- Closes the outer end of a drone's spray boom, which is a tube filled with liquid.
- Boom: aluminium, 20 mm outside, 18.4 mm bore.
- The last nozzle draws from a 3.2 mm hole in the boom's wall, centred 12.5 mm in from the end. It must stay open.
- Pressure: 3.5 bar, switched on and off all day.
- The end passes through crops and is handled when the boom is folded, so it mustn't snag or cut.
- Never opened in service.
- Crop chemicals inside and out.
- Two per aircraft, 400 a year.

At 3.5 bar the liquid pushes the plug outwards with 0.35 × 266 mm² = 93 N. A bonded stem holds that easily and needs no thread in a 0.8 mm wall.

The stem is 18.15 mm across, which leaves 0.125 mm all round for adhesive. It is 10 mm long. The nozzle's hole begins 10.9 mm from the end, so the stem stops 0.9 mm short of it. Over roughly 9 mm of full diameter the bond has some 510 mm², and the 93 N shears it at only 0.18 MPa. A small taper on the stem's tip helps it in.

The head is 20 mm across, flush with the boom, and 3 mm thick, with a 1.5 mm rounded edge that slides past stalks. I turn the plug from 6061 bar.

The part in CadQuery (millimetres):

```python
"""Boom plug."""

import cadquery as cq

BOND = 0.25  # the stem is thinner than the boom's bore by this, for the adhesive
THIN_WALL = 0.8  # of the boom
TUBE_D = 20
BOOM_PLUG, PLUG_EDGES = (3, 10), (4, 1.5)


def plug_profile(head_d, head, stem, wall):
    """(r, z) points, to be revolved about z."""
    r = TUBE_D / 2 - wall - BOND / 2
    return [(0, head), (head_d / 2, head), (head_d / 2, 0), (r, 0), (r, 1 - stem), (r - 0.5, -stem), (0, -stem)]


plug = (
    cq.Workplane("XZ")
    .polyline(plug_profile(TUBE_D, *BOOM_PLUG, THIN_WALL))
    .close()
    .revolve(360, (0, 0), (0, 1))
    .faces(">Z")
    .edges()
    .fillet(PLUG_EDGES[1])
)

result = plug
```
